The housing carries a 41 kg vane vacuum pump. Seen from the front, in mm: (x, height) from the shaft line; d behind the front joint.
- Oil box, d 0: M8 at (±75, 105), (±75, −80); oil at 80 °C, 0.5 bar.
- Pumping cartridge, d 46: M8 at (±17, 68), (±51, −63); 8 mm dowels (−50.5, 36), (28, −58.5); vacuum port Ø20 (40, 30).
- Ø20 shaft with 30 × 5 seal; dry Ø40 coupling behind.
- Motor adaptor, d 107: M6 on the oil box's positions; 6 mm dowels (±75, −10); air enters at (−45.5, 78).
- Top, height 117, d 65: G3/4 inlet at x 45.5; M12×1 valve spindle at x −45.5, seat height 85, feeding a G1/8 fitting at (−41, 88).
- Rails, height −98: M6 at x ±60, d 58 and 98.
- Side covers, d 53.5: M5 at x ±80, heights 96, −89.
- 3,000 a year.

So many ports and bosses in one piece, 3,000 times a year, suit a die casting in A380, milled only where it seals, seats or takes a thread.

Two rooms lie back to back: oil in front, the dry coupling behind. The wall between them is 4 mm thick, and 4.5 mm at the milled cartridge seat. The outer walls are 5 mm, and cored pockets keep the thick places even.

The front rim has a groove 2.6 wide and 1.5 deep, which squeezes a 2 mm cord by a quarter while the joint closes metal to metal. The rim narrows near the M8 screws, so the cord passes inside them.

Gas comes down a cored column and turns forward into the 20 mm port. The shaft seal is pressed in from the rear. Below the coupling an 8 mm hole shows a weeping seal and lets a key through. Forked ears on the sides hold the casting for milling.

The model, in FreeCAD:

```python
"""Housing. The origin is on the shaft line at the front joint: x to the right, y (v) up, z (w) to the front, so d is -z."""

import math

import FreeCAD as App
import Part
from FreeCAD import Vector

AXIS_Z = 118
DRAFT = 0.5
PIN_DRAFT = 1.5
DIE_STOCK = 0.6
CAST_R = 1
FRONT = Vector(0, 0, 1)
BACK = Vector(0, 0, -1)
UP = Vector(0, 1, 0)
DOWN = Vector(0, -1, 0)
RIGHT = Vector(1, 0, 0)
SIDES = (-1, 1)
G34 = 26.44
G34_PITCH = 1.814
G18 = 9.73
G18_PITCH = 0.907
CORD_ROOM = 2
FINE_ROOM = 1.35
JOINT_ROOM = 1.5
JOINT_GROOVE = 2.6
TOP = 118
FLANGE_W = 174
BOX_SCREWS = [(s * 75, v) for v in (105, -80) for s in SIDES]
SEAT_V = 117
HOUSING_L, HOUSING_W, HOUSING_LOW, HOUSING_WALL, LUG_R, LUG_L = 107, 150, -97, 5, 7.5, 27
BED, BULKHEAD = -46, -50.5  # the cartridge's seat and the back of its wall
BED_W, BED_LOW, BED_TOP, BED_R = 120, -72, 100, 11
RIM_X, RIM_WAIST, RIM_R = 70.5, (-65, 90), 8  # the rim's seal passes inside the oil box's screws
SEAL_OD = 30
SEAL_BOSS = -62.5
SEAL_SEAT = -53
SEAL_BATH = 26
RIM_RELIEFS = [(94, TOP - 3.2), (HOUSING_LOW + 3.2, -69)]  # pockets under the covers that even the wall there
CLAMP_EARS = (-45, 50)  # forked ears that the casting is clamped by for milling
KEY_HOLE = -76.5  # under the coupling: it takes a hexagon key, and shows a weeping seal
PORT_X, PORT_W = 45.5, -65
INLET_LOW, STRAINER_SEAT = 19, 20
BANJO_V = 78
TUBE_AT = (-41, 88)
VALVE_SEAT = 85
VALVE_STOP = 23.5
GUIDE_BORE = 16
GUIDE_L = 12
VALVE_PORT, VALVE_CONE = 6, 1.7
SAVERS = [(PORT_X - 11, 45, 95, 8, 7.3), (PORT_X + 11, 39, 95, 8, 7.3), (PORT_X + 12.3, 17.5, 45, 5.2, 8.5), *[(PORT_X + s * 11, 90, 111, 7.5, 5.3) for s in SIDES],
          (-PORT_X, 96, 111, 15, 9), (-PORT_X, 72.5, 80.3, 11, 10), (-PORT_X - 6.3, 76, 101, 6, 11)]  # x, low, high, width, depth of pockets that even the wall
ADAPTOR_SCREWS, ADAPTOR_DOWELS = BOX_SCREWS, [(s * HOUSING_W / 2, -10) for s in SIDES]
COVER_SCREWS = (96, -89)
COVER_SEAT = 80
RAIL_H = 20
RAIL_X = 60
FOOT_V, FOOT_W, FOOT_SCREWS = RAIL_H - AXIS_Z, 30, (-58, -98)
COLLAR_D = 43
STACK_W = 118
STACK_TOP = 58
STACK_LOW = -71
DRIVE_TOP = 77
MOUNTS = [(s * x, v) for x, v in ((17, 68), (51, -63)) for s in SIDES]  # the cartridge's screws into the housing
DOWELS = [(-50.5, 36), (28, -58.5)]  # uneven, so that the cartridge can't go on the wrong way round
STAGE_DOWEL_D, DOWEL_D = 8, 6  # m6 pins: the cartridge's and the motor adaptor's
DOWEL_EASE = 0.03
INTAKE = (40, 30)
KNOB_SPRING_OD = 22


class Holes:
    def __init__(self, name, places, along, d, depth, how="drill", pitch=0, thread=0, mouth=0):
        self.name, self.places, self.along, self.d, self.depth = name, places, along, d, depth
        self.how, self.pitch, self.thread, self.mouth = how, pitch, thread, mouth


def level(points, w):
    return [Vector(*p, w) for p in points]


def seal_seat(w, along, depth):
    """DIN 3760."""
    return Holes("seal seat", [Vector(0, 0, w)], along, SEAL_OD, depth, "bore", mouth=0.6)


INLET_AT, KNOB_AT, BANJO_AT = Vector(PORT_X, SEAT_V, PORT_W), Vector(-PORT_X, SEAT_V, PORT_W), (-PORT_X, BANJO_V)
STOP_AT = Vector(-HOUSING_W / 2, VALVE_SEAT + VALVE_STOP, PORT_W)  # above the spindle's O-ring
HOUSING_HOLES = [
    Holes("oil box screws", level(BOX_SCREWS, 0), BACK, 8, 22, "tap", 1.25, 19),
    Holes("cartridge screws", level(MOUNTS, BED), BACK, 8, 19.5, "tap", 1.25, 16.5),
    Holes("cartridge dowels", level(DOWELS, BED), BACK, STAGE_DOWEL_D + DOWEL_EASE, 10, "ream"),
    seal_seat(SEAL_BOSS, FRONT, SEAL_SEAT - SEAL_BOSS),
    Holes("inlet passage", level([INTAKE], BED), BACK, 20, 22, "flat"),
    Holes("tube fitting G1/8", level([TUBE_AT], BED), BACK, G18, 10, "tap", G18_PITCH, 8),
    Holes("ballast passage", level([TUBE_AT], BED), BACK, 5, 20, "flat"),
    Holes("adaptor screws", level(ADAPTOR_SCREWS, -HOUSING_L), FRONT, 6, 17, "tap", 1, 14),
    Holes("adaptor dowels", level(ADAPTOR_DOWELS, -HOUSING_L), FRONT, DOWEL_D, 9, "ream"),
    Holes("air O-ring", level([BANJO_AT], -HOUSING_L), FRONT, 15, FINE_ROOM, "flat"),
    Holes("key and weep hole", [Vector(0, FOOT_V, KEY_HOLE)], UP, 8, 9),
    *[Holes("spot face", [Vector(x, SEAT_V + 1, PORT_W)], DOWN, d, 1, "mill") for x, d in ((PORT_X, COLLAR_D + 1), (-PORT_X, KNOB_SPRING_OD + 2))],
    Holes("inlet G3/4", [INLET_AT], DOWN, G34, STRAINER_SEAT, "tap", G34_PITCH, 17),
    Holes("inlet O-ring", [INLET_AT], DOWN, 33.5, CORD_ROOM, "mill"),
    Holes("inlet thread relief", [INLET_AT], DOWN, 27, 4, "mill"),
    Holes("spindle guide", [KNOB_AT], DOWN, GUIDE_BORE, GUIDE_L),  # the O-ring passes the stop screw's hole unsqueezed
    Holes("spindle bore", [KNOB_AT], DOWN, 14, 21, "bore"),
    Holes("spindle thread", [KNOB_AT], DOWN, 12, SEAT_V - VALVE_SEAT, "tap", 1, 30.4),
    Holes("valve seat", [Vector(-PORT_X, VALVE_SEAT, PORT_W)], DOWN, VALVE_PORT, VALVE_SEAT - BANJO_V, mouth=VALVE_CONE),
    Holes("spindle stop", [STOP_AT], RIGHT, 6, 28, "tap", 1, 26),
    Holes("rail screws", [Vector(s * RAIL_X, FOOT_V, w) for s in SIDES for w in FOOT_SCREWS], UP, 6, 15, "tap", 1, 13.5),
    *[Holes("cover screws", [Vector(s * COVER_SEAT, v, -HOUSING_L / 2) for v in COVER_SCREWS], Vector(-s, 0, 0), 5, 14, "tap", 0.8, 12.8) for s in SIDES]]


def core_size(holes):
    """The tap drill, to a tenth."""
    return round(holes.d - holes.pitch + 0.001, 1)


def drill(shape, table):
    for holes in table:
        r = (core_size(holes) if holes.pitch else holes.d) / 2
        shape = shape.cut([Part.makeCylinder(r, holes.depth, p, holes.along) for p in holes.places])
        if holes.pitch:
            shape = shape.cut([Part.makeCylinder(holes.d / 2, holes.thread, p, holes.along) for p in holes.places])
        if holes.mouth:
            shape = shape.cut([Part.makeCone(holes.d / 2 + holes.mouth, holes.d / 2, holes.mouth, p, holes.along) for p in holes.places])
    return shape


def drill_point(place, along, d, angle):
    return Part.makeCone(d / 2, 0, d / 2 / math.tan(math.radians(angle / 2)), place, along)


def core_pins(places, along, d, depth):
    """Tapered leads that a die casting's holes are drilled from."""
    tip = d / 2 - depth * math.tan(math.radians(PIN_DRAFT))
    return [Part.makeCone(d / 2, tip, depth, p - along * DIE_STOCK, along) for p in places]


def slab(width, low, high, radius, x=0):
    """The corners of a rounded rectangle, as (x, y, radius)."""
    return [(x - width / 2, low, radius), (x + width / 2, low, radius), (x + width / 2, high, radius), (x - width / 2, high, radius)]


def outline(corners, w=0, inset=0):
    """A closed wire at level w, anticlockwise round the corners and moved inwards."""
    bends = []
    for before, corner, after in zip(corners[-1:] + corners[:-1], corners, corners[1:] + corners[:1]):
        p, r = Vector(*corner[:2], w), corner[2]
        back = (Vector(*before[:2], w) - p).normalize()
        ahead = (Vector(*after[:2], w) - p).normalize()
        turn = ahead.cross(back).z  # negative at an inner corner
        p = p + (back + ahead) * (inset / turn)
        if r:
            r -= inset if turn > 0 else -inset
            half = back.getAngle(ahead) / 2
            reach = r / math.tan(half)
            middle = p + (back + ahead).normalize() * (r / math.sin(half) - r)
            bends.append([p + back * reach, middle, p + ahead * reach])
        else:
            bends.append([p])
    edges = []
    for bend, following in zip(bends, bends[1:] + bends[:1]):
        if len(bend) == 3:
            edges.append(Part.Arc(*bend).toShape())
        edges.append(Part.LineSegment(bend[-1], following[0]).toShape())
    return Part.Wire(edges)


def prism(corners, w, amount, taper):
    """A drafted block that starts at level w."""
    inset = abs(amount) * math.tan(math.radians(taper))
    return Part.makeLoft([outline(corners, w), outline(corners, w + amount, inset)], True, True)


def floor_edges(shape, w):
    """The edges round the largest face at a level."""
    floors = [f for f in shape.Faces if f.BoundBox.ZLength < 0.01 and abs(f.CenterOfMass.z - w) < 0.01]
    return max(floors, key=lambda f: f.Area).Edges


def rim_track(grow=0, w=0):
    """What the oil box's O-ring encloses, to the middle of its cord."""
    low, high = RIM_WAIST
    half = [(RIM_X, HOUSING_LOW), (RIM_X, low - 10), (HOUSING_W / 2, low), (HOUSING_W / 2, high), (RIM_X, high + 10), (RIM_X, TOP)]
    corners = [(x, v, RIM_R) for x, v in half] + [(-x, v, RIM_R) for x, v in half[::-1]]
    return outline(corners, w, HOUSING_WALL / 2 - grow)


def joint_groove(track, w):
    outer, inner = track(JOINT_GROOVE / 2, w), track(-JOINT_GROOVE / 2, w)
    depth = BACK * JOINT_ROOM
    return Part.Face(outer).extrude(depth).cut(Part.Face(inner).extrude(depth))


def housing_pins():
    """The cored inlet passage and the lead for the ballast valve."""
    return [Part.makeCone(11.9, 10.1, SEAT_V + 1 - INLET_LOW, INLET_AT + UP, DOWN),
            Part.makeCone(4.9, 4.1, SEAT_V + 1 - VALVE_SEAT, KNOB_AT + UP, DOWN)]


def housing_leads():
    """What is cored from the front."""
    savers = [prism(slab(width, low, high, 2, x), BED + DIE_STOCK, -depth, 5) for x, low, high, width, depth in SAVERS]
    return [savers, core_pins(level(BOX_SCREWS, 0), BACK, 6.2, 22),
            *[core_pins(level(places, BED), BACK, d, depth) for places, d, depth in ((MOUNTS, 6.2, 19), (DOWELS, 7.2, 9), ([TUBE_AT], 8.2, 10), ([INTAKE], 19, 8), ([(0, 0)], SEAL_BATH, BED - SEAL_SEAT + 2 * DIE_STOCK))]]


def housing_casting():
    rear, wall = -HOUSING_L - DIE_STOCK, HOUSING_W / 2 - 3
    leads = [housing_pins(), *housing_leads(), core_pins(level(ADAPTOR_SCREWS + ADAPTOR_DOWELS, -HOUSING_L), FRONT, 4.5, 15),
             core_pins(level([BANJO_AT], -HOUSING_L), FRONT, 9, 46), core_pins([Vector(0, 0, SEAL_BOSS)], FRONT, SEAL_OD - 1, SEAL_SEAT - SEAL_BOSS)]

    housing = prism(slab(HOUSING_W, HOUSING_LOW, TOP, 3), DIE_STOCK, rear - DIE_STOCK, DRAFT)
    feet = [prism(slab(FOOT_W, FOOT_V - 1.3, FOOT_V + 4.7, 0, s * (RAIL_X - 4)), DIE_STOCK, rear - DIE_STOCK, DRAFT) for s in SIDES]
    housing = housing.fuse(feet).removeSplitter()

    # the sides are drawn lying down, then turned so that x goes up, y to the front and z to the right
    reliefs, ears = [], []
    for s in SIDES:
        for (low, high), (_, v) in zip(RIM_RELIEFS, BOX_SCREWS[::2]):
            relief = prism(slab(high - low, BED, -4, 1, (low + high) / 2), s * wall, s * 3.5, -3)
            lug = prism(slab(2 * LUG_R + 0.6, -LUG_L, LUG_L, 0, v), s * wall, s * 3.5, 3)
            reliefs.append(relief.cut(lug).rotated(Vector(), Vector(1, 1, 1), 120))
        for v in CLAMP_EARS:
            for t in SIDES:
                ear = prism(slab(8, -HOUSING_L / 2 - 3, -HOUSING_L / 2 + 3, 1, v + 7 * t), s * wall, s * 10.5, 2)
                ears.append(ear.rotated(Vector(), Vector(1, 1, 1), 120))
    housing = housing.cut(reliefs).fuse(ears)

    # lugs and bosses under the covers
    bosses = [Part.makeCone(LUG_R - 0.5, LUG_R, LUG_L, p) for p in level(BOX_SCREWS, DIE_STOCK - LUG_L)]
    bosses += [Part.makeCone(7, 6.8, 22, p) for p in level(ADAPTOR_SCREWS + ADAPTOR_DOWELS, rear)]
    bosses += [Part.makeCone(4.8, 4.5, COVER_SEAT - wall, Vector(s * wall, v, -HOUSING_L / 2), Vector(s, 0, 0)) for s in SIDES for v in COVER_SCREWS]
    bosses.append(Part.makeCone(5.6, 5.8, 2, STOP_AT, RIGHT))
    housing = housing.fuse(bosses).removeSplitter()

    inset = (DIE_STOCK - BED + 0.5) * math.tan(math.radians(1.3))
    oil_room = Part.makeLoft([rim_track(-HOUSING_WALL / 2, DIE_STOCK), rim_track(-HOUSING_WALL / 2 - inset, BED - 0.5)], True, True)
    oil_room = oil_room.makeFillet(CAST_R, [e for e in oil_room.Edges if e.CenterOfMass.z < BED - 0.4])
    housing = housing.cut(oil_room)

    # pads for the cartridge and the tube fitting
    x, neck = STACK_W / 2, MOUNTS[1][0] + 7
    pad = [(-x, STACK_LOW, BED_R), (x, STACK_LOW, BED_R), (x, STACK_TOP, BED_R), (neck, STACK_TOP, 0.01), (neck, DRIVE_TOP, 6),
           (-neck, DRIVE_TOP, 6), (-neck, STACK_TOP, 0.01), (-x, STACK_TOP, BED_R)]
    height = 0.5 + DIE_STOCK
    housing = housing.fuse([prism(pad, BED - 0.5, height, 20),
                            Part.makeCone(7.5, 7.5 - height * math.tan(math.radians(20)), height, Vector(*TUBE_AT, BED - 0.5))]).removeSplitter()

    # dry room of the coupling
    depth = BULKHEAD - rear
    dry_room = prism(slab(HOUSING_W - 2 * HOUSING_WALL, HOUSING_LOW + HOUSING_WALL, TOP - HOUSING_WALL, 3), rear, depth, 1)
    dry_room = dry_room.cut([Part.makeCone(6, 6 + depth * math.tan(math.radians(1)), depth, Vector(s * RAIL_X, HOUSING_LOW + 0.7, rear)) for s in SIDES])
    housing = housing.cut(dry_room)
    bosses = []
    for places, radius, end in ((MOUNTS, 7, BED - 24), (DOWELS, 7, BED - 14), ([(0, 0)], 19, SEAL_BOSS), ([BANJO_AT], 9.5, rear),
                                ([INTAKE], 13, BED - 25), ([TUBE_AT], 7.5, BED - 13)):
        root = radius + (BULKHEAD - end) * math.tan(math.radians(1))
        bosses += [Part.makeCone(radius, root, BULKHEAD - end, p) for p in level(places, end)]
    housing = housing.fuse(bosses).removeSplitter()
    housing = housing.makeFillet(CAST_R, floor_edges(housing, BULKHEAD))

    for x, width, low in ((PORT_X, 34, INLET_LOW - 4), (-PORT_X, 24, BANJO_V)):  # inlet and ballast columns
        column = prism(slab(width, low, TOP - 2, 2, x), BULKHEAD, PORT_W - width / 2 - BULKHEAD, 2)
        r = width / 2 + 0.2
        left, right = Vector(x - r, 0, PORT_W + 1), Vector(x + r, 0, PORT_W + 1)
        back = Part.Arc(left, Vector(x, 0, PORT_W + 1 - r), right).toShape()
        sides = Part.makePolygon([right, right + FRONT * 48, left + FRONT * 48, left])
        rounding = Part.Face(Part.Wire([back, *sides.Edges])).extrude(UP * TOP)
        housing = housing.fuse(column.common(rounding)).removeSplitter()

    for lead in leads:
        housing = housing.cut(lead)

    # raised arrow in a sunk field: the way the shaft turns
    v = HOUSING_L - 12
    arrow = [(-8, -2), (1, -2), (1, -4.5), (8.5, 0), (1, 4.5), (1, 2), (-8, 2)]
    field = Part.Face(outline(slab(21, v - 6.5, v + 6.5, 2), SEAT_V - 0.6)).extrude(FRONT * 2)
    field = field.cut(Part.Face(outline([(x, v + y, 0) for x, y in arrow], SEAT_V - 0.6)).extrude(FRONT * 2))
    return housing.cut(field.rotated(Vector(), RIGHT, -90))


housing = housing_casting()
housing = housing.common(Part.makeBox(FLANGE_W, 2 * TOP, HOUSING_L, Vector(-FLANGE_W / 2, FOOT_V, -HOUSING_L)))
housing = housing.cut(Part.Face(outline(slab(BED_W, BED_LOW, BED_TOP, BED_R), BED)).extrude(FRONT))
housing = housing.cut(joint_groove(rim_track, 0))
housing = drill(housing, HOUSING_HOLES)
housing = housing.cut(drill_point(Vector(-PORT_X, SEAT_V - GUIDE_L, PORT_W), DOWN, GUIDE_BORE, 140))

result = housing.removeSplitter()
Part.show(result)
```
